A ball bearing of 30 × 62 × 16 locates a motor shaft, and this piece holds its outer ring in the hub from behind. Take the bearing's rear face as datum: the hub and three bosses end 0.15 mm in front of it, with M5 threads on Ø88.5, 120° apart. The ring's shoulder is Ø52 inside, and a shaft collar of Ø38 turns through the middle. Cast resin begins 6.5 mm behind the datum, and the housing round it is Ø120. The shaft can push 392 N against the piece, at up to 100 °C. It must not work loose, since nobody can reach it once the motor is closed. We need 20,000 a year.

The piece is a flat clamp with a small load, 392 / 3 = 131 N a screw, but it must press the ring before it meets the bosses. S355 plate, stamped and zinc plated, does this: 5 mm thick, it springs through the 0.15 mm gap and keeps the ring clamped.

Only 1.5 mm remains between plate and resin, so screw heads must not stand out. The holes are countersunk to Ø11.2, and the cones also centre the plate, which then needs no spigot. Thread lock keeps the screws from working loose. Some 2 mm of straight hole stays under each cone.

The Ø54 bore leaves 4 mm of the outer ring covered and stays clear of the inner ring and the seals. The outline is a triangle with blunt tips: its sides lie 34 mm from the centre, 3 mm outside the bearing, and its tips reach 52 mm to surround the screws. The corners are rounded to R8.

The model, in build123d:

```python
"""Bearing retainer; z = 0 is its back, where the countersinks open, and its front at z = 5 lies on the bearing's rear face."""

import math
from build123d import *

CLEAR = {2.5: 2.9, 3: 3.4, 4: 4.5, 5: 5.5, 6: 6.6}  # clearance holes
FACE_PCD = 88.5
RETAINER_T, RETAINER_BORE, RETAINER_SIDE, RETAINER_TIP, RETAINER_R = 5, 54, 34, 52, 8
RETAINER_M = 5
RETAINER_HEAD_D = 11.2


def polar(radius, angle):
    return radius * math.cos(math.radians(angle)), radius * math.sin(math.radians(angle))


def circle_of(pcd, count, start=0):
    return [polar(pcd / 2, start + k * 360 / count) for k in range(count)]


FACE_HOLES = circle_of(FACE_PCD, 3)
FLIP = Rot(180, 0, 0)
RETAINER_HALF = (2 * RETAINER_SIDE - RETAINER_TIP) * math.tan(math.radians(30))
RETAINER_CORNERS = [tuple(Vector(RETAINER_TIP, side * RETAINER_HALF).rotate(Axis.Z, 120 * k))[:2] for k in range(3) for side in (-1, 1)]

with BuildPart() as retainer:
    with BuildSketch() as plate:
        Polygon(*RETAINER_CORNERS, align=None)
        fillet(plate.vertices(), RETAINER_R)
    extrude(amount=RETAINER_T)
    Hole(RETAINER_BORE / 2)
    with Locations([Pos(x, y) * FLIP for x, y in FACE_HOLES]):
        CounterSinkHole(CLEAR[RETAINER_M] / 2, RETAINER_HEAD_D / 2, counter_sink_angle=90)

result = retainer.part
```
